- Keeps fingers, grit and splashes out of the belt drive on a scrubbing deck.
- Everything is measured from the flat plate it sits on and from the lower shaft's axis.
- Lower pulley: 46.2 across its flanges. The shaft's end stands 18 above the plate.
- Upper pulley: 17.6 across, 73.6 above the lower axis, and up to 2 higher when the belt is tensioned. Its shaft stands 17 out. Two screw heads lie 18 to either side of it.
- M4 threads in the plate at 33 either side of the lower axis and 24 up.
- A fixed outer shell passes 24 from the plate.
- No load but knocks. 2,000 a year.

The drive stands 18 out and the shell leaves 24, so the cover has 6 mm for clearance and wall. I make it 22 high with a 2 mm roof, which leaves 2 over the shaft's end.

In plan it follows the two pulleys as a long rounded box, 54 × 127.6. Inside it is 50 wide, about 1.6 clear of the large pulley's flanges, and the upper end still clears the motor's screws when the belt is tensioned. Injection-moulded ABS suits such a thin, tough shell. The walls have 1° of draft and the roof's outer edge is rounded by 3, so it slides off when knocked.

Two flat feet, 2.5 thick, reach out at the sides to the threads. Their screws stay outside the belt room and can be reached with the cover in place.

CAD program (CadQuery, mm):

```python
"""Belt cover."""

import math
import cadquery as cq

CLEAR = {3: 3.4, 4: 4.5, 5: 5.5, 6: 6.6}
BELT_CENTRES = 73.6
BELT_COVER_SCREWS = [(-33, 24), (33, 24)]


def pad(x, y, width, depth, height, radius, draft=1.0):
    """A rounded pad or pocket that is width x depth at z = 0 and narrows toward its top."""
    loss = height * math.tan(math.radians(draft))
    bottom = cq.Sketch().rect(width, depth).vertices().fillet(radius)
    top = cq.Sketch().rect(width - 2 * loss, depth - 2 * loss).vertices().fillet(radius - loss)
    return (
        cq.Workplane("XY", origin=(x, y, 0))
        .placeSketch(bottom, top.moved(cq.Location(cq.Vector(0, 0, height))))
        .loft(ruled=True)
    )


part = pad(0, BELT_CENTRES / 2, 54, BELT_CENTRES + 54, 22, 26).faces(">Z").edges().fillet(3)
for x, y in BELT_COVER_SCREWS:
    part = part.union(pad(x - math.copysign(2, x), y, 15, 11, 2.5, 4))
part = part.cut(pad(0, BELT_CENTRES / 2, 50, BELT_CENTRES + 50, 20, 24))
part = part.faces(cq.selectors.NearestToPointSelector((0, BELT_CENTRES / 2, 20))).edges().fillet(1)
part = part.cut(cq.Workplane("XY").pushPoints(BELT_COVER_SCREWS).circle(CLEAR[4] / 2).extrude(3))

result = part
```
